A gas flow controller measures flow by warming a small sample of the stream. This tube takes the sample up from a base plate, past a heater and back down.

- Ends: in two 0.95 mm holes, 18 mm apart, through a 3.8 mm thick 316L base. They finish flush with its underside, the datum, and are gas-tight.
- Heated span: straight, parallel to the datum, its axis 15 mm above it.
- Windings: three in a row round the span, 10 mm overall and centred between the holes. The middle one, 2.8 mm long, is the heater. Its 0.18 W should raise the tube about 60 K.
- Case: grooved aluminium halves hold the tube from 5.5 mm either side of centre and keep it at case temperature.
- Flow: about 8 sccm of air at full scale, from a pressure drop of 36 Pa, with the gas taken at atmospheric pressure.
- Pressure: 69 bar, proof 104 bar.
- Quantity: 3,000 a year.

The heat has to stay in the span while the gas passes on a drop of only 36 Pa. I use 316L tube, 0.9 mm outside and 0.6 mm bore, bent into an inverted U. It welds readily to the 316L base.

Along its 45 mm, 8 sccm loses 128 x 1.82e-5 x 0.045 x 1.33e-7 / (pi x 0.0006⁴) = 34 Pa, so the bore suits the drop.

The wall section is 0.35 mm², and the case starts 4.1 mm from the heater. In copper, 0.18 W would warm the tube by only 0.18 x 0.0041 / (2 x 400 x 0.35e-6) = 2.6 K. Stainless steel conducts about 25 times less.

The bends have a 3 mm centreline radius, 3.3 diameters, which guards against kinking. They leave 12 mm straight for the 10 mm of windings; a 4.5 mm radius would leave 9 mm. The windings go on before bending.

At proof the bore sees 10.4 x (0.45² + 0.3²) / (0.45² - 0.3²) = 27 MPa, low for 316L.

The model, in FreeCAD:

```python
"""Capillary."""

import math

import FreeCAD as App
import Part
from FreeCAD import Vector

TAP_SPAN = 18
TUBE_D = 0.9
TUBE_BORE = 0.6
TUBE_H = 15
TUBE_BEND = 3


def hairpin(d):
    """A rod along the capillary's inverted U."""
    x = TAP_SPAN / 2
    xc = x - TUBE_BEND
    zc = TUBE_H - TUBE_BEND
    m = TUBE_BEND * math.sqrt(0.5)
    path = Part.Wire([
        Part.LineSegment(Vector(-x, 0, 0), Vector(-x, 0, zc)).toShape(),
        Part.Arc(Vector(-x, 0, zc), Vector(-xc - m, 0, zc + m), Vector(-xc, 0, TUBE_H)).toShape(),
        Part.LineSegment(Vector(-xc, 0, TUBE_H), Vector(xc, 0, TUBE_H)).toShape(),
        Part.Arc(Vector(xc, 0, TUBE_H), Vector(xc + m, 0, zc + m), Vector(x, 0, zc)).toShape(),
        Part.LineSegment(Vector(x, 0, zc), Vector(x, 0, 0)).toShape(),
    ])
    profile = Part.Wire([Part.makeCircle(d / 2, Vector(-x, 0, 0))])
    return path.makePipeShell([profile], True, False)


result = hairpin(TUBE_D).cut(hairpin(TUBE_BORE))
Part.show(result)
```
